Gold cap for a square lipstick case. Heights are from its mouth; squares have sides bowed on arcs centred 39 mm beyond the axis.

- It stands on a collar belt 22 mm across flats.
- The collar's neck, 20.6 mm across and 6.5 mm high, goes inside. Two nibs on it, left and right, are 6 mm wide and 21.7 mm across at 2.5 to 3.5 mm up.
- A nameplate at the front leaves 11.1 mm from the axis, up to 3.2 mm.
- Liner: 21.1 mm across flats, pushed in through the mouth and cemented under the top. It reaches from 7.5 to 45.4 mm.
- It fits in all four positions and pulls off with 3 to 12 N for a year.
- At most 54 mm high. Light, and premium in look.
- 2,000,000 a year.

The wall itself can be the spring, so the cap is one aluminium shell, 5052-H32, 0.4 mm thick. It is 22 mm outside, flush with the belt, and 21.2 mm inside. The nibs are then 0.5 mm tight across the bore. At an estimated 14 N each and friction of 0.2, it pulls off with 2 × 14 × 0.2 = 5.6 N. The loosest caps may slip just under 3 N as the collar relaxes.

The rim is plain. A hem would stop the 21.1 mm liner from going in, and the straight 11 mm half-width passes behind the nameplate, so no notch is needed and any position works.

The shell is drawn square in stages, with 1.6 mm corners and a 1.2 mm top edge. A panel sunk 0.6 mm into the top has 30° slopes that the press can form. With the liner's top at 45.4 mm and 0.1 mm for cement, the height is 46.5 mm. Tumbling rounds the rim before polishing, anodising and gold dye.

The part in CadQuery (millimetres):

```python
"""Cap."""

import math
import cadquery as cq

CASE_W = 22
BOW_CENTRE = 39  # from the axis to the centre of each side's arc
CORNER_R, LEAST_CORNER_R = 1.6, 0.6
CAP_H, CAP_EDGE = 46.5, 1.2
PANEL_W, PANEL_DEEP, PANEL_SLOPE, PANEL_CORNER, PANEL_BLEND = 17.4, 0.6, 30, 0.8, 1
CAP_T = 0.4  # its wall is the spring that grips the neck's nibs


def outline(width, corner_r=None):
    """The bowed square, `width` across its flats; all widths run parallel."""
    side_r = BOW_CENTRE + width / 2
    corner = (math.sqrt(2 * side_r**2 - BOW_CENTRE**2) - BOW_CENTRE) / 2
    flat = width / 2
    return (
        cq.Sketch()
        .arc((corner, -corner), (flat, 0.0), (corner, corner))
        .arc((corner, corner), (0.0, flat), (-corner, corner))
        .arc((-corner, corner), (-flat, 0.0), (-corner, -corner))
        .arc((-corner, -corner), (0.0, -flat), (corner, -corner))
        .assemble()
        .vertices()
        .fillet(corner_r or max(CORNER_R - (CASE_W - width) / 2, LEAST_CORNER_R))
    )


def cap_form(inset=0):
    """The cap as a solid: its outside, or its inside one sheet further in."""
    slope = math.radians(PANEL_SLOPE)
    panel_w = PANEL_W - 2 * PANEL_DEEP / math.tan(slope) + 2 * inset * math.tan(slope / 2)
    panel = (
        cq.Workplane("XY", origin=(0, 0, CAP_H - inset - PANEL_DEEP))
        .placeSketch(outline(panel_w, PANEL_CORNER))
        .extrude(PANEL_DEEP, taper=PANEL_SLOPE - 90)
    )
    form = (
        cq.Workplane("XY")
        .placeSketch(outline(CASE_W - 2 * inset))
        .extrude(CAP_H - inset)
        .faces(">Z")
        .edges()
        .fillet(CAP_EDGE - inset)
        .cut(panel)
    )
    # the panel's floor, then the inner edge of the rim
    form = form.faces("|Z").faces(">Z[-2]").edges().fillet(PANEL_BLEND + inset)
    return (
        form.faces(">Z")
        .wires(cq.selectors.LengthNthSelector(0))
        .edges()
        .fillet(2 * PANEL_BLEND - inset)
    )


result = cap_form().cut(cap_form(CAP_T))
```
